One is needed a year, to carry a heavy stamping die's base plate and clamp it to the press.

- Datum: die centre line, bolster surface, and the support's own mid-plane across the feed.
- The base plate is 1,180 mm wide; its underside is 245 mm above the bolster.
- Eight M20 screws come down through the plate and reach 30 mm into the support. Measured from the centre line, on both sides, and from the mid-plane (+ toward the die's exit), they stand at 560/+22, 470/-16, 437/+22 and 215/0 mm. Two 20 mm dowels at 476/+22 mm also reach 30 mm into it.
- M24 bolts stand in a size 28 T-slot (ISO 299) on the mid-plane, about 650 mm from the centre line on both sides. They must slide in from outside. Each pulls down with about 60 kN.
- Room across the die: 750 mm each side of centre.
- A guide post, 15 mm right of centre and 34 mm off the mid-plane, carries a 60 mm washer below the plate. Its lowest point comes down to 90 mm above the bolster.
- Press load: 150 kN downward. Scrap and oil fall around it.

This support has two jobs: to hold the plate up, and to give the bolts something to pull on. Both are milled from one piece of S235, so no joint lies in the clamping path.

The body is 1,180 x 245 x 85 mm. Feet 55 mm thick run out 112 mm at each end, flat on the bolster, so the bolts squeeze them and do not bend them. Each open slot is 28 mm wide and 85 mm deep; the 85 mm thickness leaves 28.5 mm of steel on both sides of it. A 12 mm radius joins foot and body.

A notch 70 mm wide clears the post's washer by 5 mm a side. Its floor peaks at 85 mm, below the post's lowest point, and slopes at 45 degrees to shed scrap. The press load is slight: 150 kN over 1,110 x 85 mm is 1.6 MPa. Eight M20 threads and two 20 mm dowels in the top fix it to the plate.

CAD program (build123d, mm):

```python
"""Exit foot."""

from collections import defaultdict, namedtuple
from math import copysign, sqrt
from build123d import *

Thread = namedtuple("Thread", "pitch clear bore head key")
METRIC = {
    5: Thread(0.8, 5.5, 10, 8.5, 4), 6: Thread(1, 6.6, 11, 10, 5), 8: Thread(1.25, 9, 15, 13, 6),
    10: Thread(1.5, 11, 18, 16, 8), 12: Thread(1.75, 13.5, 20, 18, 10), 16: Thread(2, 17.5, 26, 24, 14),
    20: Thread(2.5, 22, 33, 30, 17), 30: Thread(3.5, 33, 48, 45, 22),
}
TAP_DRILL = {5: 4.2, 6: 5, 8: 6.8, 10: 8.5, 12: 10.2, 16: 14, 20: 17.5, 30: 26.5}
Fix = namedtuple("Fix", "size length seat screws dowel dowels", defaults=(0, ()))
DOWEL_LENGTH, DOWEL_ROOM = {4: 12, 8: 24, 10: 30, 12: 40, 20: 60}, 3
EDGE_BREAK = 0.5  # on the square edges of the large plates
HANGING = (Align.CENTER, Align.CENTER, Align.MAX)
FLIP = Rot(180, 0, 0)
SIDES = (1, -1)


def both(points):
    """The points and their mirror images across the centre line."""
    return [(side * x, y) for side in SIDES for x, y in points]


def along(*ys, x=0):
    return [(x, y) for y in ys]


def span(x0, x1, y0, y1):
    return [(x0, y0), (x1, y0), (x1, y1), (x0, y1)]


LENGTH = 4000
WIDTH = 1180
PARALLEL_H = 245
EDGE = WIDTH / 2
PITCH, FIRST_STATION = 330, 1220
STATION = [FIRST_STATION + k * PITCH for k in range(9)]
STRIP_EDGE = 260
COIL_LEFT_EDGE = 284
Parallel = namedtuple("Parallel", "thick ys screws dowels feet width", defaults=((), False, WIDTH))
END_PARALLEL = Parallel(55, (27.5,), [(560, 0), (448, 0), (110, 0)])
PARALLELS = {
    "End parallel": END_PARALLEL,
    "Exit parallel": END_PARALLEL._replace(ys=(LENGTH - END_PARALLEL.thick / 2,)),
    "Thin parallel": Parallel(50, (265,), [(558, 0), (417, 0), (110, 0)]),
    "Trim parallel": Parallel(55, (815,), [(500, 0), (433, 0), (110, 0)]),
    "Draw parallel": Parallel(65, (1238,), [(538, 0), (474, 0), (110, 0)]),
    "Fork parallel": Parallel(65, (1810, 2818), [(550, 0), (413, 0), (110, 0)]),
    "Form parallel": Parallel(65, (2050, 3142), [(560, 0), (485, 0), (190, 0)]),
    "Restrike parallel": Parallel(65, (STATION[3],), [(240, 0)], width=560),  # takes the heaviest blow straight to the bolster
    "Entry foot": Parallel(85, (512,), [(557, -16), (478, 22), (110, 0)], [(170, 0)], True),
    "Middle foot": Parallel(85, (1512, 2512), [(556, -16), (478, -16), (483, 22), (178, -16)], [(517, -16)], True),
    "Exit foot": Parallel(85, (3512,), [(560, 22), (470, -16), (437, 22), (215, 0)], [(476, 22)], True),
}
PARALLEL_FIX = {name: Fix(20, 90, 60, both(p.screws), 20, both(p.dowels)) for name, p in PARALLELS.items()}
FOOT_OUT, FOOT_T, FOOT_FILLET = 112, 55, 12
FOOT_SLOT, FOOT_SLOT_DEPTH = 28, 85  # for the M24 bolts of T-slot 28, ISO 299
RELIEF_DEPTH, RELIEF_LEAST = 160, 50
CENTRE_MARK_W, CENTRE_MARK_DEPTH = 8, 2
CENTRE_MARKS = ([span(x - CENTRE_MARK_DEPTH, x + CENTRE_MARK_DEPTH, (LENGTH - CENTRE_MARK_W) / 2, (LENGTH + CENTRE_MARK_W) / 2) for x in (EDGE, -EDGE)]
                + [span(-CENTRE_MARK_W / 2, CENTRE_MARK_W / 2, y - CENTRE_MARK_DEPTH, y + CENTRE_MARK_DEPTH) for y in (0, LENGTH)])
WASHER_D = 60
ENTRY_POSTS = [(side * 345, y, turn) for side in SIDES for y, turn in ((118, 0), (850, 180))]
RAIL_POSTS = [(345, 1035, 180), (258, 1645, 0), (345, 1943, 180), (258, 2145, 0), (345, 2560, 0), (258, 3005, 0), (345, 3335, 180)]
TABLE_POSTS = [(15, 3478, 180), (105, 3590, 0)]
ENTRY_SPRINGS = both(along(207, 765, x=349)) + [(0, 805)]
RAIL_SPRINGS = [(286, 1030), (334, 1582), (286, 1972), (334, 2163), (286, 2584), (344, 2870), (344, 3440)]
TABLE_SPRINGS = along(3459, 3565, x=235)  # in line with the rail that pushes the table down
SCRAP_PLAY = 3
WAY_LEAST = 16
BACK_RELIEF = 1
PILOT_X = 242
PILOT_D = 10
FIRST_PILOT_Y = 105
RIBBON_W, STEM_HALF, TIE_FROM, TIE_TO, TIE_CUT, CARRIER_EDGE = 12, 11, 88, 100, 10, 230
BlankEnd = namedtuple("BlankEnd", "crown corner slot")
BLANK_ENDS = {1: BlankEnd(220, 206, 6), -1: BlankEnd(198, 198, 10)}
Trim = namedtuple("Trim", "y length before cuts screws dowels")
TRIMS = {
    "Middle": Trim(227, 138, 3, [("inner", -60, 54)],
                   (along(-45, 45, x=248), along(-45, 45, x=240)), (along(-20, 20, x=248), along(-20, 20, x=240))),
    "Long": Trim(405, 174, 3, [("corner", TIE_TO, PITCH - TIE_TO), ("across", TIE_TO, TIE_TO + TIE_CUT),
                               ("across", PITCH - TIE_TO - TIE_CUT, PITCH - TIE_TO), ("outer", PITCH - TIE_TO - TIE_CUT, PITCH - TIE_FROM)],
                 ([(256, -40), (200, 72)], [(246, -73), (200, 72)]), ([(256, -12), (264, 42)], [(245, -20), (246, 70)])),
    "Short": Trim(617, 114, 2, [("inner", 48, TIE_FROM), ("outer", STEM_HALF, 103)],
                  ([(200, -38), (263, 30)], [(200, -38), (250, -20)]), ([(200, 20), (263, -30)], [(252, -44), (245, 40)])),
    "Last": Trim(866, 174, 1, [("inner", -TIE_FROM, -54), ("outer", -94, -STEM_HALF)],
                 ([(263, -62), (200, 62)], [(200, -8), (225, 62)]), ([(263, -20), (200, 30)], [(245, -70), (200, 30)])),
}
FEED_NOTCH, FEED_SLOT = (-275, 115, 30, 12), (-265, 106, 10, 30)
EDGE_TRIMS = {"Long": (342, 425), "Short": (620, 674), "Last": (779, 953)}
TRIM_STEELS = {f"{size} {kind} steel": (size, side) for size in TRIMS for side, kind in zip(SIDES, ("side", "edge"))}
SLIT_Y = FIRST_STATION - 1.5 * PITCH
SLIT = [(-212, -140, -18, 8), (-150, 64, -8, 8), (54, 184, -5, 5), (174, 200, -8, 8), (190, 212, -18, 8)]
FirstSteel = namedtuple("FirstSteel", "outline fix openings")
FIRST_STEELS = {
    "Corner steel": FirstSteel([(122, 25), (240, 25), (278, 63), (278, 138), (243, 138), (122, 98)],
                               Fix(10, 30, 15, [(200, 41), (140, 80), (262, 122)], 8, [(150, 45), (258, 76)]),
                               [(202, 74, 24, 18), (PILOT_X, FIRST_PILOT_Y, PILOT_D, PILOT_D)]),
    "Notch steel": FirstSteel([(-200, 25), (-102, 25), (-102, 108), (-200, 108)],
                              Fix(10, 30, 15, [(-118, 42), (-182, 42)], 8, [(-160, 46), (-114, 92)]), [(-163, 74, 46, 18)]),
    "Pilot steel": FirstSteel([(-287, 25), (-224, 25), (-224, 138), (-287, 138)],
                              Fix(10, 30, 15, [(-270, 42), (-240, 72)], 8, [(-272, 70), (-236, 127)]),
                              [FEED_NOTCH, FEED_SLOT, (-PILOT_X, FIRST_PILOT_Y, PILOT_D, PILOT_D)]),
}
SHELL_LEFT = -170
Band = namedtuple("Band", "start end radius")
WAIST = Band(43, 72, 84)
OVAL_X = 121
FLANK_SEAT = 102
FLANK_WAY = (-208, 213, STATION[1] + FLANK_SEAT, STATION[2] - FLANK_SEAT)  # from and to across, from and to along
TRIM_RIGHT = 198
END_STEEL_T = 26
END_STEEL_OVER = 4
CUTOFF_LEFT = SHELL_LEFT + END_STEEL_T
CUTOFF_RIGHT = TRIM_RIGHT - END_STEEL_T
END_STEELS = {"Tail steel": (CUTOFF_RIGHT, TRIM_RIGHT), "Flange steel": (CUTOFF_LEFT, SHELL_LEFT)}  # x of back and cutting face
CROWN_HOLE_X = 14
SLUG_WAYS = {4: (CROWN_HOLE_X, 0, 30, 26), 6: (OVAL_X, 0, 30, 50)}  # by station
Cam = namedtuple("Cam", "x radius turn width plate plate_x punch_x")
CAMS = {"Side": Cam(58, WAIST.radius, 0, 120, 110, 0, 10), "Neck": Cam(-139, 86.5, -30, 92, 75, -4, -24)}
SIDE_HOLE_Z = 14
DROP_BEHIND = 25
DROP_WAY_D = 14
CARRIER_Y = 3710
CARRIER_CUTS = (-85, 55)
SLUG_WAY_IN, EXIT_WAY_OUT, EXIT_WAY_FROM, EXIT_WAY_TO = 194, 272, 3745, 3982
HOLDER_PIN_AT = (331, 38)


def spots(places, points):
    return [at * Pos(x, y) for at in places for x, y in points]


ALL_POSTS = ENTRY_POSTS + [(side * x, y, turn) for side in SIDES for x, y, turn in RAIL_POSTS] + TABLE_POSTS
ALL_LIFT_SPRINGS = ENTRY_SPRINGS + both(RAIL_SPRINGS) + TABLE_SPRINGS
HOLDER_PINS = [(x, y + STATION[0]) for x, y in both([HOLDER_PIN_AT])]
BUSHES = [(x, y) for x, y, _ in ALL_POSTS] + HOLDER_PINS
SIDE_HOLES = [Location((cam.x, -sqrt(cam.radius ** 2 - SIDE_HOLE_Z ** 2), SIDE_HOLE_Z), (0, 0, cam.turn)) for cam in CAMS.values()]
DROPS = [tuple(at.position)[:2] for at in spots(SIDE_HOLES, [(0, DROP_BEHIND)])]


def middle_and_size(x0, x1, y0, y1):
    return (x0 + x1) / 2, (y0 + y1) / 2, abs(x1 - x0), abs(y1 - y0)


def slots(spans, side=1, y=0):
    """Openings (x, y, width, length) from their limits across and along."""
    return [middle_and_size(side * x0, side * x1, y + y0, y + y1) for x0, x1, y0, y1 in spans]


def widened(rows, play=SCRAP_PLAY):
    return [(x, y, w + 2 * play, l + 2 * play) for x, y, w, l in rows]


def lanes(side):
    """From and to across, of each kind of cut at one end of the blank."""
    crown, corner, slot = BLANK_ENDS[side]
    ribbon = crown + slot + RIBBON_W
    return {"inner": (crown, crown + slot), "outer": (ribbon, ribbon + slot), "corner": (corner, CARRIER_EDGE), "across": (corner, ribbon + slot)}


def steel_slots(size, side, y=0, **wider):
    """A side steel's openings. The ribbons' ends need no cuts of their own where they lie within the corner's."""
    trim, across = TRIMS[size], lanes(side) | wider
    cuts = [(*across[lane], y0, y1) for lane, y0, y1 in trim.cuts if lane != "across" or across[lane] != across["corner"]]
    return slots(cuts, side, FIRST_STATION - trim.before * PITCH - trim.y + y)


def steel_ways(size, side):
    """The ways under a side steel; two slots that lie side by side share one."""
    trim, across = TRIMS[size], lanes(side)
    shared = {"inner": (across["inner"][0], across["outer"][1])} if len(trim.cuts) > 1 else {}
    more = WAY_LEAST - BLANK_ENDS[side].slot
    return [(x, y, w + (2 * SCRAP_PLAY if size == "Long" and w > WAY_LEAST else more), l + 2 * SCRAP_PLAY)
            for x, y, w, l in steel_slots(size, side, trim.y, **shared)]


def around(rows):
    """One opening that takes in all of these."""
    xs, ys = ([row[k] + side * row[k + 2] / 2 for row in rows for side in SIDES] for k in (0, 1))
    return middle_and_size(min(xs), max(xs), min(ys), max(ys))


def exit_ways(face):
    """Beside an end steel's cutting face: the way of the carrier, widened where the shell's end needs it."""
    inner, carrier = abs(face) - END_STEEL_OVER, (SLUG_WAY_IN, EXIT_WAY_OUT, CARRIER_Y + CARRIER_CUTS[0] - SCRAP_PLAY, EXIT_WAY_TO)
    return slots([carrier, (inner, EXIT_WAY_OUT, EXIT_WAY_FROM, EXIT_WAY_TO)] if inner < SLUG_WAY_IN else [carrier], copysign(1, face))


CUT_OPENINGS = slots(SLIT, y=SLIT_Y) + [row for steel in FIRST_STEELS.values() for row in steel.openings]
EDGE_SCRAP = {size: middle_and_size(*(BACK_RELIEF - SCRAP_PLAY - x for x in (COIL_LEFT_EDGE, STRIP_EDGE)), *ends)
              for size, ends in (EDGE_TRIMS | {"Long": (EDGE_TRIMS["Long"][0], FEED_NOTCH[1] - FEED_NOTCH[3] / 2 + PITCH)}).items()}
SIDE_WAYS = [steel_ways(size, side) + widened([EDGE_SCRAP[size]] if side < 0 and size in EDGE_SCRAP else []) for size, side in TRIM_STEELS.values()]
PLATE_WAYS = (widened(widened(CUT_OPENINGS) + [around(rows) for rows in SIDE_WAYS], 2 * BACK_RELIEF) + [middle_and_size(*FLANK_WAY)]
              + [row for _, face in END_STEELS.values() for row in exit_ways(face)]
              + widened([(x, STATION[k], w, l) for k, (x, _, w, l) in SLUG_WAYS.items()] + [(x, y + STATION[6], DROP_WAY_D, DROP_WAY_D) for x, y in DROPS]))
UNDER_PLATE = [(x, y, WASHER_D + 10, WASHER_D + 10) for x, y in BUSHES] + [(x, y, 100, 30) for x, y in ALL_LIFT_SPRINGS] + PLATE_WAYS


def hollow(floor, depth, root):
    """The room over a pocket's floor, with a radius where floor and wall meet."""
    with BuildPart() as room:
        raise_up(floor, depth)
        if root:
            fillet(room.edges().group_by(Axis.Z)[0], root)
    return room.part


def thread_room(size, engaged):
    """Threaded two pitches deeper than the screw goes, drilled three pitches deeper again."""
    pitch = METRIC[size].pitch
    with BuildPart() as room:
        Cylinder(size / 2, engaged + 2 * pitch, align=HANGING)
        Cylinder(TAP_DRILL[size] / 2, engaged + 5 * pitch, align=HANGING)
    return room.part


def dowel_depth(d):
    return DOWEL_LENGTH[d] / 2 + DOWEL_ROOM


def seats(fixings):
    """The tapped and reamed holes that a host has for (fix, places) pairs."""
    rooms = []
    for fix, places in fixings:
        thread = thread_room(fix.size, fix.length - fix.seat)
        rooms += [at * thread for at in spots(places, fix.screws)]
        if fix.dowels:
            reamed = FLIP * hollow(openings([(0, 0, fix.dowel, fix.dowel)], 0), dowel_depth(fix.dowel), 0)
            rooms += [at * reamed for at in spots(places, fix.dowels)]
    add(rooms, mode=Mode.SUBTRACT)


def outline(points, radius=0):
    with BuildSketch() as shape:
        with BuildLine():
            Polyline(*points, close=True)
        make_face()
        if radius:
            fillet(shape.vertices(), radius)
    return shape.sketch


def openings(rows, radius):
    """Rounded openings (x, y, width, length); one as long as it is wide is round."""
    with BuildSketch() as shape:
        for x, y, w, l in rows:
            with Locations((x, y)):
                Circle(w / 2) if w == l else RectangleRounded(w, l, radius)
    return shape.sketch


def raise_up(sketch, height, z=0, mode=Mode.ADD):
    extrude(Pos(0, 0, z) * sketch, height, dir=(0, 0, 1), mode=mode)


def cut_up(sketch, height, z=0):
    raise_up(sketch, height, z, Mode.SUBTRACT)


def run_x(points, x0, x1, mode=Mode.SUBTRACT, radius=0):
    """A section of (y, z) points carried along x."""
    extrude(Plane.YZ.offset(x0) * outline(points, radius), x1 - x0, dir=(1, 0, 0), mode=mode)


def edge_breaks(blank):
    """What a chamfer mill takes off each square outside edge of a blank: the corners of its section, and its run along the edge."""
    normals = defaultdict(list)
    for axis in (Axis.X, Axis.Y, Axis.Z):
        for face in blank.faces().filter_by(axis):
            for edge in face.edges():
                normals[edge].append(face.normal_at())
    square, reach = [(edge, *pair) for edge, pair in normals.items() if len(pair) == 2 and edge.length > 5], EDGE_BREAK + 1
    return [([edge @ 0 + corner for corner in (u - v * reach, v - u * reach, u + v)], edge @ 1 - edge @ 0)
            for edge, u, v in square if not blank.is_inside(edge.center() + (u - v) * EDGE_BREAK)]


def add_deburred(blank):
    """The blank, with its square edges broken."""
    add(blank)
    add([Solid.extrude(Face(Wire.make_polygon(section)), run) for section, run in edge_breaks(blank)], mode=Mode.SUBTRACT)


def reliefs(row):
    """From and to of each notch that a parallel needs; near neighbours run together."""
    spans = []
    for x0, x1 in sorted((x - max(w, RELIEF_LEAST) / 2, x + max(w, RELIEF_LEAST) / 2)
                         for x, y, w, l in UNDER_PLATE for at in row.ys if abs(y - at) < (row.thick + l) / 2 - 5):
        if spans and x0 < spans[-1][1] + 25:
            spans[-1][1] = max(x1, spans[-1][1])
        else:
            spans.append([x0, x1])
    return spans


def parallel_outline(row):
    with BuildSketch() as side_view:
        Rectangle(row.width, PARALLEL_H, align=(Align.CENTER, Align.MIN))
        if row.feet:
            Rectangle(WIDTH + 2 * FOOT_OUT, FOOT_T, align=(Align.CENTER, Align.MIN))
            fillet([v for v in side_view.vertices() if abs(v.Y - FOOT_T) < 1 and abs(v.X) < EDGE + 1], FOOT_FILLET)
    return side_view.sketch


def centre_marks(row):
    """The marks of the plate's end faces run on down the parallels that are flush with them."""
    return [[(x, y - at) for x, y in mark] for mark in CENTRE_MARKS for at in row.ys if any(abs(y - at) < row.thick / 2 for _, y in mark)]


def parallel_blank(row):
    with BuildPart() as p:
        extrude(Plane.XZ * parallel_outline(row), row.thick / 2, both=True)
        if row.feet:
            with BuildSketch():
                with Locations(*both([(EDGE + FOOT_OUT, 0)])):
                    SlotOverall(2 * FOOT_SLOT_DEPTH, FOOT_SLOT)
            extrude(amount=FOOT_T, mode=Mode.SUBTRACT)
        # a ridge in each notch sheds scrap and oil
        half, ridge = row.thick / 2, PARALLEL_H - RELIEF_DEPTH
        for x0, x1 in reliefs(row):
            run_x([(-half, ridge - half), (0, ridge), (half, ridge - half), (half, PARALLEL_H), (-half, PARALLEL_H)], x0, x1)
    return p.part


name = "Exit foot"

row = PARALLELS[name]
with BuildPart() as p:
    add_deburred(parallel_blank(row))
    for mark in centre_marks(row):
        cut_up(outline(mark), PARALLEL_H)
    seats([(PARALLEL_FIX[name], [Pos(0, 0, PARALLEL_H)])])

result = p.part
```
